The elbow of our robot arm carries a hardened Ø12 pin that runs in a curved groove of the upper arm's side plate. At each end of the groove something soft must catch the pin if the control fails. That is your piece.

All radii are from the elbow axis. The pin runs at 43 mm. The pocket for your piece reaches from radius 31.5 to 49.5 mm, is 11.5 mm deep and 50.5° long, and has corners of 4.5 mm. The pin should first touch when its centre is 5.5° short of the pocket's near end.

It arrives with 5 J, must stop within 15°, and may be loaded with 2.5 kN. The piece must stay in place when the pin moves away, and while the plate is handled with its groove open. One shape should serve both ends. Greasy fingers are likely; 400 a year.

A round pin would dig into a flat rubber face, so the near end has a hollow of 6 mm radius, 1.9 mm deep. The pin seats in it at once, at the angle asked for.

The piece is a flat arc of polyurethane rubber, 95 Shore A, die cut from 10 mm sheet. It is as long as the pocket, 50.5°, and lies against the outer wall from radius 34.5 to 49.5 mm. That leaves 3 mm on the inside and 1.5 mm in depth for swelling. At the estimated stroke of 12°, its 150 mm² grow to about 197, and the pocket has 207.

Over those 9 mm the arm's weight can add another 5 J, so the mean is about 1.1 kN. The estimated peak is 2.2 kN, to be tested. The far end is glued, on a degreased face, so the rest is free to shorten. Turned over, the same piece fits the other end.

The model, in FreeCAD:

```python
"""J3 buffer."""

import math
import FreeCAD as App
import Part
from FreeCAD import Vector

GAP = 0.5  # between links that turn on each other
STOP_R = 43
STOP_PIN = 12
ARC = (5.5, 56)  # a buffer's ends, in degrees from the pin that meets it
WIDTH = 15
PLY = 10
GROOVE_CORNER = 4.5


def polar(radius, degrees, z=0):
    return Vector(radius * math.cos(math.radians(degrees)), radius * math.sin(math.radians(degrees)), z)


def sector(radii, start, end, z):
    """The part of a ring between two angles."""
    middle = (start + end) / 2
    inner, outer = [[polar(r, a, z) for a in (start, middle, end)] for r in radii]
    return Part.Face(Part.Wire([
        Part.Arc(*inner).toShape(),
        Part.LineSegment(inner[2], outer[2]).toShape(),
        Part.Arc(*reversed(outer)).toShape(),
        Part.LineSegment(outer[0], inner[0]).toShape(),
    ]))


outer = STOP_R + STOP_PIN / 2 + GAP
half = (ARC[1] - ARC[0]) / 2

buffer = sector((outer - WIDTH, outer), -half, half, -PLY / 2).extrude(Vector(0, 0, PLY))
corners = [e for e in buffer.Edges if e.BoundBox.ZLength > PLY / 2]
buffer = buffer.makeFillet(GROOVE_CORNER, corners)

pin = Part.makeCylinder(STOP_PIN / 2, PLY + 2, polar(STOP_R, -half - ARC[0], -PLY / 2 - 1))
result = buffer.cut(pin)
Part.show(result)
```
